Heights run along the axis from the plane between two discs; plus is the output side.
- Purpose: two cranks, in phase, drive two opposed discs round a 1.25 mm orbit in a robot joint.
- Discs: bare needles on a 24 mm track, 0 to +12 and 0 to −12. Each pushes with up to 25 kN in an emergency stop, half that at every start.
- Tapered bearings of 15 mm bore, 12.5 mm wide, begin at +13 and −13, each behind a 1 mm washer of 15.2 mm bore.
- A gear at +30 to +37 has a ten-tooth involute spline, module 1.25, and brings 17 N m at a start. It must be kept in place axially.
- The arm's face is at +43.
- Speed: 600 rpm.
- An angular error between spline and throws makes the two cranks fight.
- 10,000 a year.

Needles run on the throws themselves, so the shaft needs a hard skin over a tough core: 16MnCr5, turned from bar, carburised and ground. Journals and throws are ground in one holding, driven from the spline, whose first tooth points along the front throw.

The 24 mm eccentrics are offset 1.25 mm to opposite sides. Grinding wheels need run-outs: a 19 mm waist between the throws and 14.2 mm undercuts beside them, all 1 mm wide with a full radius, because these sections see reversing bending at every start.

Journals are 15.012 mm for a press fit. The spline is hobbed with a small 24 mm cutter, whose 5.6 mm run-out passes into a 12 mm neck and spares the bearing journal. At 17 N m the neck sees 16 × 17,000 / (π × 12³) = 50 MPa. Two 14.3 mm grooves take circlips either side of the gear. Centre holes at both ends serve the grinding.

The model, in CadQuery:

```python
"""Crankshaft. The front eccentric and the first spline tooth point along +y."""

import math
import cadquery as cq

MID = 33  # between the two discs
LEAD = 0.5  # lead-in chamfer of seats and holes
EDGE = 0.3  # broken edge
DRILL_POINT = 140
THROW = 1.25
ECCENTRIC_D, ECCENTRIC_W = 24, 12
CHEEK_Z = (MID - ECCENTRIC_W, MID + ECCENTRIC_W)
CONE_BORE = 15  # of the taper roller bearings
JOURNAL_D = CONE_BORE + 0.012  # m5
WAIST_D, UNDERCUT_D, UNDERCUT_W = 19, 14.2, 1  # round-bottomed run-outs for the grinding wheel; the undercuts' radius ends at the washer's bore
CRANK_TIP = 73
CENTRE_D, CENTRE_MOUTH, CENTRE_DEPTH = 1.6, 3.35, 3  # centre hole DIN 332 A1.6
SPLINE_TEETH, SPLINE_MODULE = 10, 1.25  # involute spline 15 x 10 x 1.25
SPLINE_D, SPLINE_ROOT_D, SPLINE_TOOTH = 14.9, 12.25, 2.65
HOB_D, SPLINE_Z, NECK_D = 24, 61, 12
HOB_RUN_OUT = round(math.sqrt(HOB_D**2 - (HOB_D + SPLINE_ROOT_D - JOURNAL_D) ** 2) / 2, 1)
WASHER_T = 1
PRESSURE_ANGLE = 20
GEAR_Z, GEAR_W = 63, 7
TAPER_T = 13
CUP_Z = (CHEEK_Z[0] - WASHER_T - TAPER_T, CHEEK_Z[1] + WASHER_T + TAPER_T)  # backs of the cups
JOURNAL_Z = (CUP_Z[0], GEAR_Z - HOB_RUN_OUT + LEAD)  # outer ends of the journals; the front one is whole under its rollers
SHAFT_CLIP_GROOVE_D = 14.3
GROOVE_W = 1.1


def polar(radius, degrees):
    return radius * math.cos(math.radians(degrees)), radius * math.sin(math.radians(degrees))


def round_step(d, z0, z1):
    """A cylinder between two levels."""
    return cq.Workplane("XY", origin=(0, 0, z0)).circle(d / 2).extrude(z1 - z0)


def involute_outline(module, teeth, root_d, tip_d, thickness):
    """Involute teeth of the given thickness on the pitch circle; the first points along +y."""
    alpha = math.radians(PRESSURE_ANGLE)
    base_r = module * teeth / 2 * math.cos(alpha)
    flank = []
    for step in range(5):
        r = (root_d + (tip_d - root_d) * step / 4) / 2
        roll = math.acos(base_r / r)
        flank.append((r, math.degrees(thickness / (module * teeth) + math.tan(alpha) - alpha - math.tan(roll) + roll)))
    outline = cq.Workplane("XY").moveTo(*polar(root_d / 2, 90 - flank[0][1]))
    for k in range(teeth):
        at, pitch = 90 + 360 / teeth * k, 360 / teeth
        rising = [polar(r, at - half) for r, half in flank]
        falling = [polar(r, at + half) for r, half in reversed(flank)]
        outline = (
            outline.spline(rising[1:], includeCurrent=True)
            .threePointArc(polar(tip_d / 2, at), falling[0])
            .spline(falling[1:], includeCurrent=True)
            .threePointArc(polar(root_d / 2, at + pitch / 2), polar(root_d / 2, at + pitch - flank[0][1]))
        )
    return outline.close()


spline = (
    round_step(SPLINE_D, SPLINE_Z, CRANK_TIP)
    .faces(">Z").edges().chamfer(LEAD)
    .intersect(involute_outline(SPLINE_MODULE, SPLINE_TEETH, SPLINE_ROOT_D, JOURNAL_D, SPLINE_TOOTH).extrude(CRANK_TIP))
)
neck = round_step(NECK_D, JOURNAL_Z[1], SPLINE_Z)
journals = round_step(JOURNAL_D, *JOURNAL_Z).faces("<Z or >Z").edges().chamfer(LEAD)
front_eccentric = round_step(ECCENTRIC_D, MID, CHEEK_Z[1]).faces(">Z").edges().chamfer(EDGE).translate((0, THROW, 0))
rear_eccentric = round_step(ECCENTRIC_D, CHEEK_Z[0], MID).faces("<Z").edges().chamfer(EDGE).translate((0, -THROW, 0))

# undercuts, waist and circlip grooves
SLOT_L = ECCENTRIC_D / 2
grooves = (
    cq.Workplane("XZ")
    .pushPoints([
        ((UNDERCUT_D + SLOT_L) / 2, CHEEK_Z[0] - UNDERCUT_W / 2),
        ((UNDERCUT_D + SLOT_L) / 2, CHEEK_Z[1] + UNDERCUT_W / 2),
        ((WAIST_D + SLOT_L) / 2, MID),
    ])
    .slot2D(SLOT_L, UNDERCUT_W)
    .pushPoints([
        ((SHAFT_CLIP_GROOVE_D + GROOVE_W) / 2, GEAR_Z - GROOVE_W / 2),
        ((SHAFT_CLIP_GROOVE_D + GROOVE_W) / 2, GEAR_Z + GEAR_W + GROOVE_W / 2),
    ])
    .rect(GROOVE_W, GROOVE_W)
    .revolve(360, (0, 0, 0), (0, 1, 0))
)

# a centre hole from above, ending in the drill's point
centre_hole = (
    cq.Workplane("XZ")
    .polyline([
        (0, 0),
        (CENTRE_MOUTH / 2, 0),
        (CENTRE_D / 2, -(CENTRE_MOUTH - CENTRE_D) / 2 / math.tan(math.radians(60 / 2))),
        (CENTRE_D / 2, -CENTRE_DEPTH),
        (0, -CENTRE_DEPTH - CENTRE_D / 2 / math.tan(math.radians(DRILL_POINT / 2))),
    ])
    .close()
    .revolve(360, (0, 0, 0), (0, 1, 0))
)

crank = (
    spline.union(neck)
    .union(journals)
    .union(front_eccentric)
    .union(rear_eccentric)
    .cut(grooves)
    .cut(centre_hole.translate((0, 0, CRANK_TIP)))
    .cut(centre_hole.mirror("XY").translate((0, 0, CUP_Z[0])))
)

result = crank
```
